A vacuum frame for glass sheets is built from 40 x 80 mm aluminium profile with 8 mm slots, 40 mm apart in the wide face, and at each of its four corners the end of a short bar butts squarely against the side of a long rail, with their wide faces flush. This part ties the two together across that butt line, centred 40 mm from the end of the rail, and must hold half the weight of a 25 kg sheet, about 125 N, in any direction while a robot swings the frame. Water and glass grit reach it, and 800 are needed a year.

Since both wide faces are flush, a flat plate across the joint is enough, and nothing has to be machined into the profiles. It is laser-cut from 6 mm 6061-T6, tumbled, and anodised like the frame.

Four 9 mm holes form a 40 mm square centred on the butt line. Two lie over one slot of the rail, and the other two over the two slots of the short bar, so each profile is held by two M8 screws in slot nuts. Two points on each side also keep the corner square, which a single screw would not.

With 5 kN in each screw and a friction of 0.15, either pair holds 1.5 kN, twelve times the load. The plate is 76 mm square, 2 mm inside the 80 mm bar on both sides, with 5 mm corners so that it does not catch.

The model, in OpenSCAD:

```openscad
// Joining plate.

$fn = 96;

eps = 0.01;

clearance = 9;  // for M8

slot_pitch = 40;
joining_plate = [76, 76, 6];
corner = 5;

module oblong(width, height, corner) {
    offset(r = corner)
        square([width - 2 * corner, height - 2 * corner], center = true);
}

difference() {
    linear_extrude(joining_plate[2])
        oblong(joining_plate[0], joining_plate[1], corner);

    for (u = [-slot_pitch / 2, slot_pitch / 2], v = [-slot_pitch / 2, slot_pitch / 2])
        translate([u, v, -eps])
            cylinder(d = clearance, h = joining_plate[2] + 2 * eps);
}
```
